Needed: the closed end of an air-cooled two-stroke cylinder, 600 a year.

Datum: the barrel's top face, z = 0, positive away from the piston.

- Bore 54 mm. The flat piston crown stops at z = −2.5.
- A copper gasket, 0.5 mm thick, lies on the face.
- Six M5 threads on a 72 mm circle start 16.5 mm below the face and are 11 mm deep. Screws are 35 mm long, with 8.5 mm heads.
- The trapped volume above the exhaust port is 56 cm³, besides the chamber. Compression about 6.6 to 1.
- Spark plug on the axis: M10 × 1, 8.6 mm reach, 14 mm hexagon.
- One head in two carries an M4 temperature probe, 5 mm deep.
- Peak gas force 9.2 kN.
- Cooling by propeller wash.

Nearly every surface is round about the plug, so the head is turned from 6061 bar, which conducts heat well. Drilling and tapping follow.

A compression of 6.6 asks for 56 / 5.6 = 10 cm³. A dome 10 mm deep, narrowing from 40 to 22 mm across, gives 7.8 cm³. The 1 mm gap over the piston gives the other 2.3 cm³, and round the dome it squeezes the charge inward. A 53.9 mm spigot centres the head in the bore.

The flange is 84 mm across and 8.5 mm thick, which leaves the screws 9.5 mm of thread. Each carries 9.2 / 6 = 1.5 kN. The two fins above are 60 mm across, so the screw heads clear them by 1.7 mm.

The plug has 9 mm of thread under a 24 mm well. The probe's thread is in every head, which keeps one part.

CAD program (FreeCAD, mm):

```python
"""Cylinder head. z runs out along the cylinder from the crank's axis; the barrel's top face, the brief's z = 0, lies at z = 124.5 here."""

import math
import FreeCAD as App
import Part
from FreeCAD import Vector

LEAD_IN = 0.5
PITCH = {3: 0.5, 4: 0.7, 5: 0.8, 6: 1.0, 8: 1.25, 10: 1.5}  # ISO metric coarse
CLEAR = {3: 3.4, 4: 4.5, 5: 5.5, 6: 6.6, 8: 9.0}
GASKET_T = 0.5
FIN_Z, FIN_T, FIN_PITCH = 57, 1.5, 5.5
FINS = [(34.5, 47)] * 4 + [(40, 50)] + [(47, 50)] * 4 + [(41, 50)] + [(31.5, 50)] * 3  # the barrel's fins: root below the fin, tip; only their number counts here, for the barrel's height
BARREL_Z = FIN_Z + (len(FINS) - 1) * FIN_PITCH + FIN_T
HEAD_R, HEAD_FLANGE_Z, HEAD_FIN, HEAD_Z, HEAD_SCREW_R, HEAD_SCREWS = 42, 133.5, (22.5, 30), 146, 36, 6
HEAD_SPIGOT_D, SQUISH_Z, DOME_R, DOME_TOP_R, DOME_Z = 53.9, 123, 20, 11, 133
PLUG_M, PLUG_Z, PLUG_WELL_D, PROBE_AT = 10, 142, 24, 18
Z = Vector(0, 0, 1)


def sin(a):
    return math.sin(math.radians(a))


def cos(a):
    return math.cos(math.radians(a))


def polar(r, a):
    return r * cos(a), r * sin(a)


def bore(at, d, depth):
    """A drilled hole."""
    return Part.makeCylinder(d / 2, depth, Vector(*at), -Z)


def tapped(at, m, depth):
    pitch = PITCH[m]
    return [bore(at, round(m - pitch, 1), depth + 2.5 * pitch), bore(at, m, depth)]


def turned(profile):
    points = [Vector(r, 0, z) for r, z in profile]
    face = Part.Face(Part.makePolygon(points + points[:1]))
    return face.revolve(Vector(0, 0, 0), Z, 360)


HEAD_HOLES = [polar(HEAD_SCREW_R, 360 / HEAD_SCREWS * (k + 0.5)) for k in range(HEAD_SCREWS)]
HEAD_FACE_Z, HEAD_FIN_Z = BARREL_Z + GASKET_T, HEAD_FLANGE_Z + FIN_PITCH - FIN_T
HEAD = [(0, DOME_Z), (DOME_TOP_R, DOME_Z), (DOME_R, SQUISH_Z), (HEAD_SPIGOT_D / 2 - LEAD_IN, SQUISH_Z), (HEAD_SPIGOT_D / 2, SQUISH_Z + LEAD_IN), (HEAD_SPIGOT_D / 2, HEAD_FACE_Z),
        (HEAD_R, HEAD_FACE_Z), (HEAD_R, HEAD_FLANGE_Z), (HEAD_FIN[0], HEAD_FLANGE_Z),
        (HEAD_FIN[0], HEAD_FIN_Z), (HEAD_FIN[1], HEAD_FIN_Z), (HEAD_FIN[1], HEAD_FIN_Z + FIN_T), (HEAD_FIN[0], HEAD_FIN_Z + FIN_T),
        (HEAD_FIN[0], HEAD_FIN_Z + FIN_PITCH), (HEAD_FIN[1], HEAD_FIN_Z + FIN_PITCH), (HEAD_FIN[1], HEAD_Z),
        (PLUG_WELL_D / 2, HEAD_Z), (PLUG_WELL_D / 2, PLUG_Z), (0, PLUG_Z)]
HEAD_BORES = [*[bore((x, y, HEAD_FLANGE_Z), CLEAR[5], HEAD_FLANGE_Z - HEAD_FACE_Z) for x, y in HEAD_HOLES],
              bore((0, 0, PLUG_Z), PLUG_M, PLUG_Z - DOME_Z), *tapped((0, -PROBE_AT, HEAD_Z), 4, 6)]

part = turned(HEAD)
for hole in HEAD_BORES:
    part = part.cut(hole)

result = part.removeSplitter()
Part.show(result)
```
